A drone's two folding propeller blades are sandwiched between a hub and an upper plate, and this is the upper plate. From the rotor's axis, the blades pivot on 6 mm bolts 33 mm to either side, each with a 24 mm friction washer against the plate. The hub's central block, 26 x 37 mm, has screw holes for M4 at 8 mm along the blades and 13.5 mm across. At 4,300 rpm each blade pulls outward with about 4 kN, shared equally by hub and plate. Balance matters, it works in rain and spray, and the yearly quantity is 600.

The two blades pull against each other, so the plate is a flat tie bar. It is laser cut from 3.42 mm 6061-T6 sheet, then tumbled and anodised.

Its share is 2 kN. Across a pivot hole about 84 mm² remain, which gives 24 MPa. The bolt's bearing pressure is higher, 2,000 / (6 x 3.42) = 98 MPa, and governs the thickness. The outline is 92 mm long and 38 mm wide over the block, narrowing to the ends with 10 mm corners. It still covers the whole washer, so friction stays even as a blade swings.

The pivot holes, 6.1 mm, are drilled together in a jig after cutting, since unequal distances from the axis would unbalance the rotor. The four 4.5 mm screw holes and a 12 mm centre hole come straight from the laser.

The model, in FreeCAD:

```python
"""Hub plate."""

import FreeCAD as App
import Part
from FreeCAD import Vector

HUB_PLATE_T = 3.42
HUB_SCREWS = [(x, y) for x in (-8, 8) for y in (-13.5, 13.5)]
BLADE_PIVOT = 33
HUB_END = 46
HUB_CORNER_R = 10


def both_sides(half):
    return [*half, *[(-u, v) for u, v in half[::-1]]]


def holes(d, spots, lo, hi):
    return [Part.makeCylinder(d / 2, hi - lo, Vector(x, y, lo)) for x, y in spots]


CENTRE = [(0, 0)]
HUB_PLAN = both_sides([(22, -19), (HUB_END, -11), (HUB_END, 11), (22, 19)])
HUB_PIVOTS = [(-BLADE_PIVOT, 0), (BLADE_PIVOT, 0)]


def hub_plate(lo, hi):
    points = [Vector(x, y, lo) for x, y in HUB_PLAN]
    outline = Part.Face(Part.makePolygon([*points, points[0]]))
    plate = outline.extrude(Vector(0, 0, hi - lo))
    corners = [e for e in plate.Edges if abs(e.Vertexes[0].Z - e.Vertexes[-1].Z) > 1]
    plate = plate.makeFillet(HUB_CORNER_R, corners)
    return plate.cut(holes(6.1, HUB_PIVOTS, lo, hi))


plate = hub_plate(0, HUB_PLATE_T)
plate = plate.cut(holes(12, CENTRE, 0, HUB_PLATE_T))
plate = plate.cut(holes(4.5, HUB_SCREWS, 0, HUB_PLATE_T))

result = plate
Part.show(result)
```
